A drone's arm folds by hand for transport; this is the moving half of the joint. Datum: the arm's axis at the parting plane, x outward, y toward the latch.

The arm is a 32 mm carbon tube that starts at x = 14, with a 3.1 mm hole in its -y wall at x = 58. The fixed half has a 42 mm round face and two hinge ears, 7 mm thick and 14 mm apart. They reach 5.5 mm past the parting round a 5 mm pin at (0, -20). Their front corner on the latch side is cut by 3.5 mm, which leaves two edges 5.85 mm from the pin's axis. The arm folds 90° toward -y.

A hasp on the +y side drops a window over this part: 21.2 by 22.6 mm with 7 mm corners, centred at x = 14, its outer face 30.5 mm from the axis. An M5 screw in its nose, at y = 26, then pushes inward along x with a 3.5 mm flat tip. It must pull the joint tight on both sides.

Upward bending is 71 N·m, which puts about 1.8 kN on pin and screw alike. Leads in a 13 mm sleeve run through. Wet, chemical surroundings; 1,200 a year.

The tongue and the latch boss lie on opposite sides of a tube socket. One 6061-T6 extrusion carries both as ribs, and milling trims them; at 1,200 a year that saves cutting a block away.

The tongue is 13.8 mm wide, 0.2 mm less than the gap between the ears, and the body is cut back beside it to give the ears room. The room's wall lies at y = -14, 6 mm from the pin's axis, and the ears' edges swing past at 5.85 mm, so it clears them by 0.15 mm. A wall at y = -14.2 would clear the ears of a straight arm, but catch their edges by 0.05 mm as it folds. The boss is 20 by 22 mm, so the hasp drops over it with 0.6 mm at each end, helped by a 2 mm lead-in.

The screw's tip enters a 5.3 mm pocket, 2.5 mm deep, so the hasp can't lift while it is tight. At 1.8 kN the tip presses with 187 MPa, below the alloy's yield of about 275 MPa.

The end face is relieved by 0.2 mm beyond y = 4. Otherwise the faces would meet next to the screw and leave the hinge slack.

The 32.1 mm bore is 56 mm deep, for a bonded tube with one M3 screw.

The model, in CadQuery:

```python
"""Fold tip."""

import math
import cadquery as cq

FOLD_D = 42
FOLD_BORE = 28
FOLD_TIP_L = 70
FOLD_SEAT = 14
BOND = 0.1
TIP_SCREW, FOLD_LAND, FOLD_RELIEF = 58, 4, 0.2  # the halves touch only on the hinge's side of FOLD_LAND, so that the hasp's screw loads the hinge pin too
FOLD_SPOT = FOLD_D / 2 - 0.3
PIN_Y = -20
PIN_D = 5
KNUCKLE_R = 5.5
KNUCKLE_GAP = 14
KNUCKLE_BACK = 12
KNUCKLE_CUT = 3.5
LUG_W = 22
HASP_PIVOT = (-36, 26)
BOSS_X = 14
BOSS_L = 20
BOSS_R = 7
HASP_TOP = 30.5
HASP_RAMP = 2
TONGUE_W = KNUCKLE_GAP - 0.2
DRAW_POCKET = (5.3, 2.5)
ARM_D = 32

SLOT_FLOOR, EAR_ROOM_Y = KNUCKLE_R + 0.1, PIN_Y + KNUCKLE_R + 0.5  # the edges of the ears' cut corners swing 0.35 outside KNUCKLE_R
EAR_ROOM = [(-FOLD_D, EAR_ROOM_Y), (SLOT_FLOOR, EAR_ROOM_Y), (SLOT_FLOOR, -FOLD_D), (-FOLD_D, -FOLD_D)]  # what the tip gives up to the root's ears


def knuckle(way, back):
    """A hinge knuckle from above: it reaches over the parting toward way, and back into its own half."""
    inner, outer, end = PIN_Y + KNUCKLE_R, PIN_Y - KNUCKLE_R, way * KNUCKLE_R
    return [(back, inner), (end - way * KNUCKLE_CUT, inner), (end, inner - KNUCKLE_CUT), (end, outer), (back, outer)]


r, width = FOLD_D / 2, TONGUE_W
half = (
    cq.Workplane("XY")
    .polyline([(0, 0), (0, r), (FOLD_TIP_L - 3 * math.tan(math.radians(60)), r), (FOLD_TIP_L, r - 3), (FOLD_TIP_L, 0)])
    .close()
    .revolve(360, (0, 0), (1, 0))
)

tongue = (
    cq.Workplane("XY", origin=(0, 0, -width / 2))
    .polyline(knuckle(-1, KNUCKLE_BACK))
    .close()
    .extrude(width)
    .edges("|Z").edges("<X").edges("<Y")
    .fillet(KNUCKLE_R - 0.01)
)
lug = cq.Workplane("XZ", origin=(BOSS_X, 0, 0)).rect(BOSS_L, LUG_W).extrude(-r)
boss = (
    cq.Workplane("XZ", origin=(BOSS_X, r, 0))
    .rect(BOSS_L, LUG_W)
    .extrude(-(HASP_TOP - r))
    .edges("|Y")
    .fillet(BOSS_R)
)
half = half.union(tongue).union(lug).union(boss)

# lead-in for the hasp
edge = BOSS_X - BOSS_L / 2
ramp = (
    cq.Workplane("XY")
    .polyline([(edge, HASP_TOP - HASP_RAMP), (edge + HASP_RAMP, HASP_TOP), (edge, HASP_TOP)])
    .close()
    .extrude(LUG_W, both=True)
)
pocket = (
    cq.Workplane("YZ", origin=(edge + BOSS_L, HASP_PIVOT[1], 0))
    .circle(DRAW_POCKET[0] / 2)
    .extrude(-DRAW_POCKET[1])
)
relief = (
    cq.Workplane("XY")
    .box(FOLD_RELIEF, r, FOLD_D, centered=(False, False, True))
    .translate((0, FOLD_LAND, 0))
)
half = half.cut(ramp).cut(pocket).cut(relief)

# tube screw
spot = cq.Workplane("XZ", origin=(TIP_SCREW, -FOLD_SPOT, 0)).circle(3).extrude(1)
screw = cq.Workplane("XZ", origin=(TIP_SCREW, 0, 0)).circle(1.5).extrude(FOLD_D)
half = half.cut(spot).cut(screw)

# bore and arm socket, with a lead-in chamfer at its mouth
bore_r, arm_r, lead = FOLD_BORE / 2, (ARM_D + BOND) / 2, 0.8
bore = (
    cq.Workplane("XY")
    .polyline([
        (0, 0),
        (0, bore_r),
        (FOLD_SEAT, bore_r),
        (FOLD_SEAT, arm_r),
        (FOLD_TIP_L - lead, arm_r),
        (FOLD_TIP_L, arm_r + lead),
        (FOLD_TIP_L, 0),
    ])
    .close()
    .revolve(360, (0, 0), (1, 0))
)
half = half.cut(bore)

ear = (
    cq.Workplane("XY", origin=(0, 0, width / 2))
    .polyline(EAR_ROOM)
    .close()
    .extrude(r - width / 2)
    .edges("|Z").edges(">X").edges(">Y")
    .fillet(4.1)
)
pin = cq.Workplane("XY", origin=(0, PIN_Y, -width / 2)).circle(PIN_D / 2).extrude(width)
half = half.cut(ear).cut(ear.mirror("XY")).cut(pin)

result = half
```
